- Needed: 6,000 a year, four for each water-block mounting frame in a server.
- It runs down a sprung M4 × 0.7 stud and presses the frame onto the block: 333 N held for years at 60 °C, up to 900 N while tightening to 0.9 N m with a T30 driver (ISO 10664).
- Heights are from its seat, a flat aluminium floor with a 5 mm hole. The stud's tip stands at 6.5 mm at rest.
- When loose it stays captive in a retainer: an 11.2 mm bore, narrowing to 11.06 mm at lugs whose undersides are at 7.8 mm and which leave a 9.8 mm opening. The stud may lift it, but it must stop at least one pitch short of the lugs.
- It should square itself on the stud before the thread starts.
- No metal chips, no grease; UL 94 V-0.

A plastic thread sheds no metal and runs dry, and moulding gives the six-lobe recess for nothing. PPSU is tough, V-0 and good for 60 °C.

A 10.6 mm flange turns freely in the bore and overlaps the lugs by 0.4 mm a side; the 8.8 mm barrel passes between them. Below the thread, a plain 4.1 mm pilot 2.5 mm deep squares the nut. The stud therefore lifts it 4 mm, and with a 2.8 mm flange the lugs allow 5 mm, so 1 mm is left against a 0.7 mm pitch.

Height adds up from the inside: 2.5 mm pilot, 7 mm thread and 3.5 mm drive make 13 mm. At rest the stud engages 4 mm of thread, which sees 900 / (π × 4 × 4 × 0.75) = 24 MPa in shear, against about 60.

The barrel tapers 1.5° and the recess 0.5° to leave the mould. The M4 thread is tapped right through afterwards.

CAD program (FreeCAD, mm):

```python
"""Nut."""

from math import acos, cos, degrees, radians, sin, tan
import FreeCAD as App
import Part
from FreeCAD import Vector

NUT_H, BARREL_D, BARREL_DRAFT, NUT_EDGE = 13, 8.8, 1.5, 0.3
FLANGE_D, FLANGE_H = 10.6, 2.8
THREAD_D = 4
PILOT_D, PILOT_L, LEAD_IN = 4.1, 2.5, 0.4  # a plain bore squares the nut on its stud before the thread starts
DRIVE_A, DRIVE_B = 5.6, 4.05  # ISO 10664 T30 socket, over the points and between the lobes
DRIVE_DEPTH, DRIVE_DRAFT = 3.5, 0.5
LOBE_R, TIP_R, MOUTH_R = 1.2, 0.4, 0.5

top_r = BARREL_D / 2 - (NUT_H - FLANGE_H) * tan(radians(BARREL_DRAFT))
flange = Part.makeCylinder(FLANGE_D / 2, FLANGE_H)
barrel = Part.makeCone(BARREL_D / 2, top_r, NUT_H - FLANGE_H, Vector(0, 0, FLANGE_H))
nut = flange.fuse(barrel)
# every round edge but the flange's upper rim
rims = [
    e
    for e in nut.Edges
    if isinstance(e.Curve, Part.Circle)
    and (e.CenterOfMass.z < FLANGE_H / 2 or e.Curve.Radius < (FLANGE_D + BARREL_D) / 4)
]
nut = nut.makeFillet(NUT_EDGE, rims)


def polar(r, angle, z):
    return Vector(r * cos(radians(angle)), r * sin(radians(angle)), z)


def toward(start, target, distance):
    return start + (target - start).normalize() * distance


def drive_wire(z, grow):
    """Outline of the drive at height z, offset outwards by grow."""
    outer_r, lobe_r, tip_r = DRIVE_A / 2 + grow, LOBE_R - grow, TIP_R + grow
    lobe_at = DRIVE_B / 2 + LOBE_R
    tip_at = DRIVE_A / 2 - TIP_R
    # angle from a lobe's centre to the centres of the tip radii beside it
    tip_angle = degrees(
        acos((tip_at**2 + lobe_at**2 - (LOBE_R + TIP_R) ** 2) / (2 * tip_at * lobe_at))
    )
    edges = []
    for turn in range(0, 360, 60):
        lobe = polar(lobe_at, turn, z)
        tip1 = polar(tip_at, turn - tip_angle, z)
        tip2 = polar(tip_at, turn + tip_angle, z)
        p1 = polar(outer_r, turn - tip_angle, z)
        p2 = toward(lobe, tip1, lobe_r)
        p3 = toward(lobe, tip2, lobe_r)
        p4 = polar(outer_r, turn + tip_angle, z)
        p5 = polar(outer_r, turn + 60 - tip_angle, z)
        edges += [
            Part.Arc(p1, toward(tip1, (p1 + p2) * 0.5, tip_r), p2).toShape(),
            Part.Arc(p2, polar(lobe_at - lobe_r, turn, z), p3).toShape(),
            Part.Arc(p3, toward(tip2, (p3 + p4) * 0.5, tip_r), p4).toShape(),
            Part.Arc(p4, polar(outer_r, turn + 30, z), p5).toShape(),
        ]
    return Part.Wire(edges)


socket = Part.makeLoft(
    [
        drive_wire(NUT_H - DRIVE_DEPTH, 0),
        drive_wire(NUT_H, DRIVE_DEPTH * tan(radians(DRIVE_DRAFT))),
    ],
    True,  # solid
    True,  # ruled
)
nut = nut.cut(socket)
top = max(nut.Faces, key=lambda f: f.CenterOfMass.z)
mouth = [e for w in top.Wires if not w.isSame(top.OuterWire) for e in w.Edges]
nut = nut.makeFillet(MOUTH_R, mouth)

nut = nut.cut(Part.makeCylinder(THREAD_D / 2, NUT_H))
pilot = Part.makeCylinder(PILOT_D / 2, PILOT_L)
lead_in = Part.makeCone(PILOT_D / 2 + LEAD_IN, PILOT_D / 2, LEAD_IN)
nut = nut.cut(pilot.fuse(lead_in))

result = nut
Part.show(result)
```
